Shell of a robot joint, 6,000 a year. Origin: where the joint axis z (towards the output) crosses the side port's axis x.

- Drive unit, 110 mm across, enters from +z. Its flange seats at z = 25, with a 90 mm pilot behind. On a 102 mm circle it has eight M4 threads and, at 56°, 146°, 236° and 326°, screw heads 4 mm high; 30° pitch throughout.
- Next link at x = 66: 109 or 110 mm flange within a 116 mm outline, 88 mm spigot 3 mm long, twelve M4 on 102 mm from 15° off z, 4 mm dowel at +y.
- Turning neighbour, 116 mm across, at z = 72; gap under 1 mm. A dust lip needs a 113 mm bore.
- Zero notches, 0.6 mm deep: at −y in the front edge and at +y in the port's. Each meets the notch of the neighbour that turns there at mid travel.
- Rear cover: 116 mm, four M2.5 on 107.4 mm at 45°. Wiring fills the inside to z = −60 and leaves by the port.
- Heat plate at 65°: seat at z = −42.4, two M3, 49.5 mm out, ±5 mm.
- Peak 150 N m, any direction. IP54.

A T-shaped shell with a seat deep inside suits casting. The port's mouth is 86 mm wide but the room behind it is 102 mm, so a solid core could not be drawn. I cast A356 in a metal die over a sand core, mill it from its three ends and powder coat it.

The barrel is 116 mm outside with a wall of about 3 mm. A 7 mm web, from z = 18 to 25, carries the drive unit. Eight M4 screws enter from the rear, and blind pockets clear the four projecting heads. The port would cut away part of the web's support, so the wall of the drive's chamber runs on across it, 4.25 mm thick there.

The port ring is 15 mm thick for M4 threads 9 mm deep. The front edge stops at z = 71.2, which leaves a 0.8 mm gap, and is rebated for the dust lip. Bosses at the rear take the cover's screws, and a ledge takes the heat plate.

CAD program (build123d, mm):

```python
"""Large housing."""

import math
from collections import namedtuple
from types import SimpleNamespace
from build123d import *

SHOULDER_HEIGHT = 152
UPPER_ARM = 425
FOREARM = 395
POSE = {"base": 0, "shoulder": -71, "elbow": 88, "wrist 1": -126, "wrist 2": 108, "wrist 3": -6}
RING_PLAY = 0.02
LEAD = 0.5
PITCH = {2: 0.4, 2.5: 0.45, 3: 0.5, 4: 0.7, 5: 0.8, 6: 1, 8: 1.25, 12: 1, 20: 1.5}  # M12 and M20 are fine threads
CLEAR = {2: 2.2, 2.5: 2.8, 3: 3.4, 4: 4.5, 5: 5.5, 6: 6.6, 8: 9}
HEAD = {2: 3.8, 2.5: 4.5, 3: 5.5, 4: 7, 5: 8.5, 6: 10, 8: 13}  # ISO 4762
HEAD_ROOM = 0.5
GROOVE_PLAY = 0.1
WALL = 3
SEAM_GAP = 0.8
BOARD = 1.6
CAP_SCREW = 2.5
CAP_PHASE = 45
CAP_BOSS = 8
CAP_BOSS_LENGTH = 10
MARK_AT, MARK_WIDTH, MARK_LENGTH, MARK_DEPTH = 270, 2, 3, 0.6  # the notches on both sides of a seam meet at mid travel
WEB_ROOT, BRIDGE, REBATE = 1, 1.5, (1.5, 2.5)  # rebate: the wall that it leaves, and its depth
RING_THICK = 4
RING_GAP = 1.4
RING_RECESS = 0.8
RING_HUB = 2
TUBE_COLLAR = 1
GROMMET_SKIRT = 1.5
MOUNT_RIM = 2
MOUNT_HUB = 5
HEAT_AT = 65
HEAT_THICK = 3
HEAT_LEDGE, HEAT_SCREWS = (46, 17, 8), [(49.5, -5), (49.5, 5)]  # ledge: inner edge, width and height
HEAT_GAP = 1.2
LARGE = SimpleNamespace(
    name="Large", r=58, rear=-61, seam=72, port=66, rim=9, cap_screw_r=53.7, waist=4.5, blend=15,
    count=12, screw=4, bolt_r=51, fixing_phase=26, keepers=(1, 4, 7, 10), dowel=4, dowel_at=90,  # screw rings
    pilot=88, spigot=3, port_flange=15, port_tap=9, flange=7, flange_r=54.5, web=(18.5, 25), chamber_r=55.25,
    gear=25, gear_back=32, gear_front=66.5, gear_r=55, brim=4, race_front=53.5, collar_r=47, plate_step=2,
    ring_d=85, ring_length=12.5, ring_bolt_r=38.5, ring_count=16, flex_d=63, seal=4, seal_bore=28, seal_d=38, inner_seal=(35, 45),
    carrier_d=90, carrier_front=29, back=-17, floor=-7, relief=4.5, lead_r=37, lead_hole=7,
    stator_d=85, shrink=0.09, stator_bore=52, stack=(-1, 21), end_turn=5,
    bearing=(30, 42, 7), front_bearing=30, snap=(1.5, 2.3), grooves=(29, 43.2), lip_d=35.5, plate_hub=48, spring=3, spring_strip=0.6, preload=180,
    shaft_bore=21.6, hub_d=28, brake_press=0.04, flat=1, cam_d=26, cam_flat=0.7, cam_groove=25, spline_d=34, tube_d=20, tube_bore=18, tube_bearing=(20, 27, 4),
    brake_d=68, brake_length=14, brake_screw=3, brake_r=30, encoder_seat=25, encoder_flat=0.5, encoder_d=65, track_r=28.8, pole_pairs=64,
    pillar_r=40, pillar=18, pillar_screw=3, tier=8, tier_stud=8, post=14, mount_hub=15.5, chord=22, reader_r=44, board_r=46, posts=(180, 0),
    headers=[(-14, -10, 180, 2, 3)], notches=(), brake_lead_at=250, encoder_lead_at=290,
    lengths=dict(port=14, ring=12, housing=25, keeper=20, brake=16, board=6, dowel=10), rated=140, peak=150,
    leads=dict(motor=78, thermistor=80, brake=53, encoder=36, tie=32, signal_tie=35, bus=245, post=32, signal_post=55), gauge="AWG16 PTFE", amps=12)
SMALL = SimpleNamespace(
    name="Small", r=40, rear=-48, seam=55, port=47, rim=7.5, cap_screw_r=36.3, waist=3, blend=11,
    count=8, screw=3, bolt_r=32, fixing_phase=18, keepers=(2, 6), dowel=3, dowel_at=100,  # screw rings
    pilot=54, spigot=2.5, port_flange=12, port_tap=6.5, flange=5, flange_r=36.5, web=(17.5, 22), chamber_r=37,
    gear=14, gear_back=27.5, gear_front=51, gear_r=35, brim=3, race_front=41.5, collar_r=29, plate_step=1.5,
    ring_d=50, ring_length=7, ring_bolt_r=22, ring_count=8, flex_d=35.6, seal=3, seal_bore=17, seal_d=25, inner_seal=(22, 28),
    carrier_d=56, carrier_front=25, back=-8, floor=0, relief=0, lead_r=22.2, lead_hole=3.5,
    stator_d=50, shrink=0.06, stator_bore=30, stack=(5, 19), end_turn=3.5,
    bearing=(17, 26, 5), front_bearing=25.5, snap=(1, 1.75), grooves=(16.4, 26.8), lip_d=22, plate_hub=31, spring=2, spring_strip=0.4, preload=70,
    shaft_bore=13.4, hub_d=16.5, brake_press=0.035, flat=0.4, cam_d=16, cam_flat=0.4, cam_groove=15.4, spline_d=21, tube_d=12, tube_bore=10, tube_bearing=(12, 18, 4),
    brake_d=40, brake_length=12, brake_screw=2, brake_r=17, encoder_seat=15.5, encoder_flat=0.3, encoder_d=34.5, track_r=13.5, pole_pairs=32,
    pillar_r=24.5, pillar=16, pillar_screw=2.5, tier=7, tier_stud=8, post=12, mount_hub=10.1, chord=10.5, reader_r=27.8, board_r=31, posts=(180,),
    headers=[(8, -21, 45, 2, 3), (-10.5, 20, 225, 1, 2)], notches=(5,), brake_lead_at=332, encoder_lead_at=295,
    lengths=dict(port=10, ring=8, housing=20, keeper=16, brake=14, board=6, dowel=8), rated=14, peak=28,
    leads=dict(motor=70, brake=53, encoder=36, tie=36, bus=165, post=22, signal_post=58), gauge="AWG22 PTFE", amps=3)
for j in (LARGE, SMALL):
    j.front, j.bore_r = j.seam - SEAM_GAP, j.r - WALL
    j.mate = Plane((j.port, 0, 0), x_dir=(0, 0, 1), z_dir=(-1, 0, 0)).location  # where an output flange lies on the port
    j.plate_d, j.plate_back, j.plate_front = j.stator_d + 3, j.carrier_front - j.plate_step, j.gear_back + j.plate_step
    j.rear_bearing, j.lip, j.rotor_seat = j.floor - j.bearing[2], j.front_bearing + j.bearing[2], j.bearing[0] + 2
    j.shaft_seal, j.tube_seat, j.groove_width = j.lip + j.snap[0] + 3, j.tube_d + 1, j.snap[0] + GROOVE_PLAY
    j.brake_back, j.hub_back, j.reader = j.back - j.brake_length, j.back - 5, j.back - j.pillar - MOUNT_RIM
    j.shaft_back, j.ring_stop = j.reader + RING_GAP + RING_RECESS, j.reader + RING_GAP + RING_THICK
    j.cam_back, j.shaft_front = j.gear_front - j.ring_length - 3, j.gear_front + j.seal - 1.5
    j.cam_front, j.mount_rim, j.board_hole = j.shaft_front - 2.5 * j.snap[0], j.pillar_r - 4, j.tube_d + 2.5
    j.drive, j.tail_bearing, j.nut_seat = j.reader - BOARD - j.tier, j.reader - (BOARD + MOUNT_HUB) / 2, j.reader - BOARD - RING_GAP - RING_RECESS - RING_HUB
    j.nose = j.seam + j.spigot
    j.tube_back, j.tube_front = j.drive - BOARD, j.nose + TUBE_COLLAR + GROMMET_SKIRT
    j.ring_seat, j.brake_seat = j.nose - j.screw - 0.2, j.brake_back + j.brake_screw + 0.2
HEAT_BACK = LARGE.drive + HEAT_GAP
HEAT_SEAT = HEAT_BACK + HEAT_THICK
HEAT_PLACE = Rot(0, 0, HEAT_AT)
PLATE_THICK = 15
FOOT_HEIGHT = SHOULDER_HEIGHT - LARGE.seam
SOCKET_AT = 45
FOOT_CLOCK, ELBOW_CLOCK = 11, 13  # how far their screw rings are turned
FOOT_MATE = Pos(0, 0, FOOT_HEIGHT) * Rot(0, 0, -90 - FOOT_CLOCK - SOCKET_AT) * Rot(180, 0, 0)
UPPER_LENGTH = UPPER_ARM - 2 * LARGE.port
ELBOW_REACH = 85
FORE_LENGTH = FOREARM - ELBOW_REACH - SMALL.port
ELBOW_MATE = Rot(0, 0, ELBOW_CLOCK)
ELBOW_END = Plane((ELBOW_REACH, 0, LARGE.port), x_dir=(0, 0, -1), z_dir=(1, 0, 0)).location
TOOL_MATE = Pos(0, 0, SMALL.seam) * Rot(0, 0, 24)
Bore = namedtuple("Bore", "place d depth tap ream sink", defaults=(0, 0, 0))  # along the +z of its place; tap, ream: how deep; sink: how wide
UP, DOWN, ON_FACE = Location(), Rot(180, 0, 0), (Align.CENTER, Align.CENTER, Align.MIN)


def polar(r, angle, z=0):
    return Pos(r * math.cos(math.radians(angle)), r * math.sin(math.radians(angle)), z)


def ring(r, count, z=0, phase=0, way=UP):
    return [polar(r, phase + 360 * k / count, z) * way for k in range(count)]


def inward(r, angle, z):
    """A place on a round wall, with z pointing at the axis."""
    return Rot(0, 0, angle) * Pos(r, 0, z) * Rot(0, -90, 0)


def plain(places, d, depth, sink=0):
    return [Bore(p, d, depth, sink=sink) for p in places]


def tapped(places, m, length, through=False):
    return [Bore(p, m, length + (4 if through else 2) * PITCH[m], tap=length + 2.2 * PITCH[m] * through) for p in places]


def reamed(places, d, length):
    return [Bore(p, d, length + 0.6, ream=length) for p in places]


def core_size(hole):
    """The drill that goes ahead of a tap or a reamer."""
    return round(hole.d - (PITCH[hole.d] if hole.tap else 0.2 if hole.ream else 0), 2)


def drill(holes):
    """Cuts the holes into the part being built."""
    for size in dict.fromkeys(h[1:] for h in holes):
        hole = Bore(None, *size)
        wide, core = hole.tap or hole.ream, core_size(hole) / 2
        mouth = [(hole.sink / 2, 0), (hole.d / 2, (hole.sink - hole.d) / 2)] if hole.sink else [(hole.d / 2, 0)]
        step = [(hole.d / 2, wide), (core, wide)] if wide else []
        cutter = revolve(half_section([(0, 0), *mouth, *step, (core, hole.depth), (0, hole.depth)]), Axis.Z, mode=Mode.PRIVATE)
        with Locations(*[h.place for h in holes if h[1:] == size]):
            add(cutter, mode=Mode.SUBTRACT)


def chamfered(points):
    """(r, z) corners of a profile; a third number chamfers that corner."""
    out = []
    for k, (r, z, *size) in enumerate(points):
        for other in (points[k - 1], points[(k + 1) % len(points)]) if size else (None,):
            part = size[0] / math.dist((r, z), other[:2]) if size else 0
            out.append((r + (other[0] - r) * part, z + (other[1] - z) * part) if size else (r, z))
    return list(dict.fromkeys(out))


def half_section(points, rounds=()):
    """The sketch to revolve about z; rounds: (r, z, radius) of corners to fillet."""
    with BuildSketch(Plane.XZ) as sketch:
        with BuildLine():
            Polyline(chamfered(points), close=True)
        make_face()
        for r, z, radius in rounds:
            fillet(sketch.vertices().sort_by_distance((r, z))[0], radius)
    return sketch.sketch


def sleeve(r0, r1, z0, z1):
    return [(r0, z0), (r1, z0), (r1, z1), (r0, z1)]


def turned(profile, holes=(), rounds=()):
    with BuildPart() as part:
        revolve(half_section(profile, rounds), Axis.Z)
        drill(holes)
    return part.part


def zero_mark(j, face, angle):
    """A notch in the edge of a seam; the z of the face points into the piece."""
    return plain([face * polar(j.r + MARK_WIDTH / 2 - MARK_DEPTH, angle)], MARK_WIDTH, MARK_LENGTH)


def port_screws(j, z=0, way=UP):
    return ring(j.bolt_r, j.count, z, 180 / j.count, way)


def fixings(j, z, way=UP, keepers=None):
    """The drive unit's screws: the keepers hold the unit (the cartridge) together, the others hold it in this housing.
    With one of the others drawn, a long key goes through its hole to the turning neighbour's screws, which stand on the same circle."""
    return [p for k, p in enumerate(ring(j.bolt_r, j.count, z, j.fixing_phase, way)) if keepers is None or (k in j.keepers) == keepers]


def port_holes(j, mate, through=0):
    """Screw ring and dowel hole of a face that takes an output flange or a link tube."""
    return (tapped([mate * p for p in port_screws(j)], j.screw, through or j.port_tap, bool(through))
            + reamed([mate * polar(j.bolt_r, j.dowel_at)], j.dowel, through + 1 if through else j.lengths["dowel"] / 2 + 0.5))


def port_neck(j):
    """The side port: a slightly waisted neck that flares into the barrel in a saddle."""
    def rib(angle):
        c, s = math.cos(angle), math.sin(angle)
        neck = lambda x: Vector(x, 0, 0) + Vector(0, s, c) * (j.r - j.waist * (1 - x / j.port))
        x = j.r
        for _ in range(30):
            x = math.sqrt(j.r ** 2 - neck(x).Y ** 2)
        corner = neck(x)
        crotch = min(j.port - j.r - 1, (j.front if c > 0 else -j.rear) - j.r)
        width = crotch + (j.blend - crotch) * s * s
        normal = Vector(corner.X, corner.Y, 0).normalized()
        outward = Vector(-j.waist / j.port, s, c)
        foot = corner + (outward - normal * outward.dot(normal)).normalized() * width
        sunk = lambda p, by: Vector(p.X, p.Y, 0).normalized() * (j.r - by) + Vector(0, 0, p.Z)
        start, foot = neck(x + width), sunk(foot, 0.5)
        return [neck(j.port + 5), start, (start + corner * 2 + foot) / 4, foot, Vector(-1, 0.8 * foot.Y, 0.8 * foot.Z)]

    ribs = [rib(math.tau * k / 48) for k in range(48)]
    wires = [Wire([Edge.make_spline(list(points), periodic=True, parameters=list(range(len(ribs) + 1)))]) for points in zip(*ribs)]
    cone, flare, root = (Shell.make_loft(some).face() for some in (wires[:2], wires[1:4], wires[3:]))
    return Solid(Shell([Face(wires[0]), cone, flare, root, Face(wires[-1])])).fix()


def housing_skin(j, stock=0):
    with BuildPart() as part:
        with Locations(Pos(0, 0, j.rear - stock) * Rot(0, 0, 180)):
            Cylinder(j.r, j.front - j.rear + 2 * stock, align=ON_FACE)
        add(port_neck(j))
        split(bisect_by=Plane.YZ.offset(j.port + stock), keep=Keep.BOTTOM)
    return part.part


def housing_room(j, stock=0):
    """The hollow as the core leaves it: barrel, port, the web that carries the cartridge and four bosses for the cap."""
    web_back, web_front, throat = j.web[0] - LEAD, j.web[1] + stock, j.pilot / 2 - 1
    seat, chamber, neck_r = j.carrier_d / 2 - stock, j.chamber_r - stock, j.bore_r - j.waist + 0.5
    with BuildPart() as part:
        revolve(half_section(sleeve(0, j.bore_r, j.rear - 5, web_back), rounds=[(j.bore_r, web_back, 1.5)]), Axis.Z)
        with Locations(j.mate):
            add(turned([(0, -5), (throat, -5), (throat, j.port_flange), (neck_r, j.port_flange, 2), (neck_r, j.port - 5), (0, j.port - 5)]))
        # the gear chamber's wall runs on across the port, so that the web is carried all round
        revolve(half_section(sleeve(0, j.r + BRIDGE, web_back, j.front)), Axis.Z, mode=Mode.SUBTRACT)
        revolve(half_section([(0, web_back), (seat, web_back), (seat, web_front), (chamber, web_front), (chamber, j.front + 5), (0, j.front + 5)],
                             rounds=[(chamber, web_front, WEB_ROOT)]), Axis.Z)
        with BuildSketch(Plane.XY.offset(j.rear - 5)):
            with PolarLocations(j.r - j.rim - 0.5 + CAP_BOSS, 4, CAP_PHASE):
                SlotCenterToCenter(CAP_BOSS, CAP_BOSS)
        extrude(amount=CAP_BOSS_LENGTH + 5, mode=Mode.SUBTRACT)
        if j is LARGE:  # the ledge that takes the heat plate
            with Locations(HEAT_PLACE * Pos(HEAT_LEDGE[0], 0, HEAT_SEAT - stock)):
                Box(j.r - HEAT_LEDGE[0], HEAT_LEDGE[1], HEAT_LEDGE[2] + stock, align=(Align.MIN, Align.CENTER, Align.MIN), mode=Mode.SUBTRACT)
    return part.part


def pilot_bore(d, depth):
    return turned([(0, 0), (d / 2 + LEAD, 0), (d / 2, LEAD), (d / 2, depth), (0, depth)])


def heat_screws(z, way=UP):
    return [HEAT_PLACE * Pos(x, y, z) * way for x, y in HEAT_SCREWS]


def housing_holes(j):
    return (plain(fixings(j, j.web[1], DOWN, False), CLEAR[j.screw], j.web[1] - j.web[0] + 1)
            + tapped(ring(j.cap_screw_r, 4, j.rear, CAP_PHASE), CAP_SCREW, 7) + port_holes(j, j.mate)
            + (tapped(heat_screws(HEAT_SEAT), 3, HEAT_LEDGE[2], True) if j is LARGE else []))


def housing_seats(j):
    """Spot faces for the housing screws, and blind pockets for the keepers' heads."""
    head = HEAD[j.screw] + HEAD_ROOM
    return plain(fixings(j, j.web[0] - 2, UP, False), head, 2) + plain(fixings(j, j.web[1] + WEB_ROOT, DOWN, True), head, WEB_ROOT + j.screw + 0.3)


def housing_marks(j):
    return zero_mark(j, Pos(0, 0, j.front) * DOWN, -MARK_AT) + zero_mark(j, j.mate, MARK_AT + 180)


def ring_screw(j, below=0):
    """Where the set screw of the motor's encoder ring meets the flat, with z pointing outward."""
    return inward(j.encoder_seat / 2 - j.encoder_flat - below, 0, (RING_RECESS + RING_THICK) / 2) * DOWN


UPPER_ENDS = (DOWN, Pos(0, 0, UPPER_LENGTH))
FOOT = Pos(0, 0, PLATE_THICK) * Rot(0, 0, SOCKET_AT)
OUT1 = FOOT * FOOT_MATE * Pos(0, 0, -LARGE.seam)
CASE1 = OUT1 * Rot(0, 0, -FOOT_CLOCK - POSE["base"])
OUT2 = CASE1 * LARGE.mate * Pos(0, 0, -LARGE.seam)
CASE2 = OUT2 * Rot(0, 0, POSE["shoulder"] - 90)
UPPER = CASE2 * LARGE.mate * DOWN
CASE3 = UPPER * UPPER_ENDS[1] * LARGE.mate.inverse()
OUT3 = CASE3 * Rot(0, 0, POSE["elbow"] - 180 + ELBOW_CLOCK)
ELBOW = OUT3 * Pos(0, 0, LARGE.seam) * ELBOW_MATE.inverse()
FORE = ELBOW * ELBOW_END
CASE4 = FORE * Pos(0, 0, FORE_LENGTH) * SMALL.mate.inverse()
OUT4 = CASE4 * Rot(0, 0, 90 - POSE["wrist 1"])
CASE5 = OUT4 * Pos(0, 0, SMALL.seam) * SMALL.mate.inverse()
OUT5 = CASE5 * Rot(0, 0, POSE["wrist 2"] - 180)
CASE6 = OUT5 * Pos(0, 0, SMALL.seam) * SMALL.mate.inverse()
TOOL = CASE6 * Rot(0, 0, POSE["wrist 3"])
OUT6 = TOOL * TOOL_MATE * Pos(0, 0, -SMALL.seam)
LARGE.cases, LARGE.outputs = (CASE1, CASE2, CASE3), (OUT1, OUT2, OUT3)
SMALL.cases, SMALL.outputs = (CASE4, CASE5, CASE6), (OUT4, OUT5, OUT6)
for j in (LARGE, SMALL):
    j.cap, j.bearings = Pos(0, 0, j.rear) * DOWN, [Pos(0, 0, j.front_bearing), Pos(0, 0, j.rear_bearing)]
    j.ports = [out * Pos(0, 0, j.seam) for out in j.outputs]
    j.rings = [Pos(0, 0, j.reader + RING_GAP), Pos(0, 0, j.reader - BOARD - RING_GAP) * DOWN]  # the motor's and the output's, with the board between them
    j.ring_screw = j.rings[0] * ring_screw(j, RING_PLAY) * Pos(0, 0, 4)
    j.tie_posts = [polar(j.pillar_r, angle, j.drive - BOARD) for angle in j.posts]  # they hold the drive board in place of screws
    j.board_screws = [polar(j.pillar_r, angle, j.drive - BOARD) * DOWN for angle in range(0, 360, 90) if angle not in j.posts]
LARGE.ports += [UPPER * end for end in UPPER_ENDS]
SMALL.ports += [FORE * Pos(0, 0, FORE_LENGTH)]
j = LARGE

skin, room, pilot = housing_skin(j), housing_room(j), pilot_bore(j.pilot, j.spigot + 1)
seat, mouth = pilot_bore(j.carrier_d, j.web[1] - j.web[0] + 1), pilot_bore(2 * (j.r - REBATE[0]), REBATE[1])
with BuildPart() as part:
    add(skin)
    add(room, mode=Mode.SUBTRACT)
    for place, cutter in ((j.mate, pilot), (Pos(0, 0, j.web[1]) * DOWN, seat), (Pos(0, 0, j.front) * DOWN, mouth)):
        with Locations(place):
            add(cutter, mode=Mode.SUBTRACT)
    drill(housing_holes(j) + housing_seats(j) + housing_marks(j))

result = part.part
```
